Four smooth covers a year are wanted for the oval links of a robot arm, to keep dust and fingers from screws and cable. Datum is the centre of one end, on the step where the cover rests; the other end's centre is at (0, 116). The step is 42 in radius round that line. Above it the link's wall is 39 in radius up to z = 22, and screw heads reach 24.2. The link's floor, level with the step, has two holes for M3 screws from behind at (±20, 58), with 11 mm openings above them. The cover bears no load but knocks, and must come off for service with no screw showing on its face.

With hidden fixings and so few pieces, I print the cover in PA12 from powder, posts and all.

The shell follows the step at 42 radius, 27 high, with a 2.5 wall. That leaves 0.5 round the link's wall and 0.3 over the screw heads. The skirt laps the wall down to the step, so dust has no straight way in.

Two posts, 10 across, reach down through the openings to the floor. Each has a 4 mm hole, 7.5 deep, for a heat-set M3 insert, and the screws come from behind.

Outside, the top edge is rounded by 8. Inside it is only 3, which leaves 0.45 at the link's rim at z = 22. With 4, the gap at that rim would be only 0.2, and powder printing can be 0.3 out, so the cover could ride on the rim and stand off its step. The corner is about 1.5 mm thick, the cover's weakest place against a knock; a rounding of 10 outside would thin it to 0.6.

The part in build123d (millimetres):

```python
"""Paddle cover. Its skirt laps over the link's wall. Its two screws come from behind the link, into inserts."""

from build123d import *

INSERTS = {3: 6, 4: 8, 5: 10}  # heat-set inserts: thread and length
SKIN = 2.5
PADDLE = 116
PADDLE_R = 42
COVER_HIGH = 27
COVER_ROUND = 8
COVER_SCREWS = 40
COVER_POST = 10
UP = (Align.CENTER, Align.CENTER, Align.MIN)


COVER_HOLES = [(way * COVER_SCREWS / 2, PADDLE / 2) for way in (-1, 1)]


def oval(r):
    with BuildSketch() as outline:
        with Locations((0, PADDLE / 2)):
            SlotCenterToCenter(PADDLE, 2 * r, rotation=90)
    return outline.sketch


with BuildPart() as cover:
    for wall, rounding, mode in ((0, COVER_ROUND, Mode.ADD), (SKIN, 3, Mode.SUBTRACT)):
        with BuildPart(mode=mode) as body:
            extrude(oval(PADDLE_R - wall), COVER_HIGH - wall)
            fillet(body.edges().group_by(Axis.Z)[-1], rounding)
    with Locations(*COVER_HOLES):
        Cylinder(COVER_POST / 2, COVER_HIGH - 1, align=UP)
        Cylinder(2, INSERTS[3] + 1.5, align=UP, mode=Mode.SUBTRACT)

result = cover.part
```
